- Closes the open side of a pool cleaner's track, between its two wheels, and keeps hands and leaves out.
- Datum: the point midway between the wheels' axes, on the machine's outermost plane; depths run inward from there.
- Wheels: axes 108 mm to either side; their teeth turn at radius 75 mm and start 4 mm deep.
- Track: its runs pass 75 mm above and below. Its teeth reach 5 mm further in, from a depth of 5.5 mm.
- Body: two posts, 46 mm above and below, 9 mm across, end at a depth of 40 mm and are cored for 4.2 mm screws.
- The screw heads are hidden by plugs 13 mm across.
- Sun, pool water, knocks against pool walls. No drive load.
- 60,000 a year; one shape for both sides.

The moving parts around it draw the outline: a plate 148 mm high, hollowed on both sides by arcs of 75.7 mm, which clear the wheels' teeth by 0.7 mm. At the waist it is 65 mm wide. I cut the four horns off at 168 mm overall width, so they end blunt and not as feather edges.

ASA keeps its colour in the sun. The skin is 2.6 mm and lies 1 mm inside the outermost plane, so the track meets a wall first.

A large flat plate would drum and warp. Four shallow facets dish it by 4.5 mm, and three ribs stand behind them.

Two hollow posts reach back 39 mm to those of the body. Each has a 3 mm floor for the screw's head, so the screw clamps post on post and doesn't bend the skin. Their mouths take the plugs. The plate is symmetrical, so one mould serves both sides.

The part in CadQuery (millimetres):

```python
"""Side plate. y is up and z points outward; z = 0 is the plate's outer face, 1 mm inside the brief's datum.
PLATE_Y and PLATE_POST_TO count from the machine's middle."""

import math
import cadquery as cq

AXLE_X = 108
WHEEL_R = 75
BELT_GRIP = 0.3
PLATE_Y, PLATE_DISH, PLUG_Z, PLUG_D, PLATE_POST_TO = 199, 4.5, 46, 13, 160
SKIN = 2.6  # the plate's wall
DRAFT = 0.7


def peg(at, way, d, length, draft=0.0):
    """A boss, stud or hole of diameter d at its foot, which narrows along way by draft."""
    at, way = cq.Vector(*at), cq.Vector(*way)
    if not draft:
        return cq.Solid.makeCylinder(d / 2, length, at, way)
    return cq.Solid.makeCone(d / 2, d / 2 - length * math.tan(math.radians(draft)), length, at, way)


def rounded(x0, x1, y0, y1, z, r):
    points = [(x0, y0, z), (x1, y0, z), (x1, y1, z), (x0, y1, z)]
    wire = cq.Wire.makePolygon([cq.Vector(*p) for p in points], close=True)
    return wire.fillet2D(r, wire.Vertices())


def pad(x0, x1, y0, y1, z0, z1, draft=DRAFT):
    """A block that has these sizes at z0 and narrows toward z1 by draft."""
    d = abs(z1 - z0) * math.tan(math.radians(draft))
    return (
        cq.Workplane("XY", origin=((x0 + x1) / 2, (y0 + y1) / 2, z0))
        .rect(x1 - x0, y1 - y0)
        .workplane(offset=z1 - z0)
        .rect(x1 - x0 - 2 * d, y1 - y0 - 2 * d)
        .loft(ruled=True)
    )


DOWN = (0, 0, -1)
SIDES = (-1, 1)
PLATE_HALF_H = WHEEL_R - BELT_GRIP - 0.8


def plate_dish(sunk=0.0):
    """The four facets that dish a side plate."""
    rim = rounded(-58, 58, -PLATE_HALF_H + 2, PLATE_HALF_H - 2, -sunk, 2)
    floor = rounded(-2, 2, -PLUG_Z - 2, PLUG_Z + 2, -PLATE_DISH - sunk, 1.5)
    return cq.Workplane(obj=cq.Solid.makeLoft([rim, floor], True))


def face(depth):
    """The plate's outline, cut clear of both wheels, down to depth."""
    wheels = cq.Workplane("XY").pushPoints([(-AXLE_X, 0), (AXLE_X, 0)]).circle(WHEEL_R + 0.7).extrude(-depth)
    return cq.Workplane("XY").rect(2 * (AXLE_X - 24), 2 * PLATE_HALF_H).extrude(-depth).cut(wheels)


deep = PLATE_Y - PLATE_POST_TO
plate = face(SKIN).union(plate_dish(SKIN).intersect(face(20)))
for side in SIDES:
    plate = plate.union(cq.Workplane(obj=peg((0, side * PLUG_Z, -2), DOWN, PLUG_D + 4.6, deep - 2, 1)))

# ribs
plate = plate.union(pad(-1, 1, -PLUG_Z + 7.4, PLUG_Z - 7.4, -PLATE_DISH - 1, -20))
for y in (-20, 20):
    plate = plate.union(pad(-28, 28, y - 1, y + 1, -PLATE_DISH - 0.5, -14))

plate = plate.cut(plate_dish())
for side in SIDES:
    plate = (
        plate.cut(cq.Workplane(obj=peg((0, side * PLUG_Z, 0), DOWN, PLUG_D + 0.13, 10, 0.55)))
        .cut(cq.Workplane(obj=peg((0, side * PLUG_Z, -10), DOWN, PLUG_D - 0.6, deep - 13, 1)))
        .cut(cq.Workplane(obj=peg((0, side * PLUG_Z, 0), DOWN, 4.6, deep)))
    )

result = plate
```
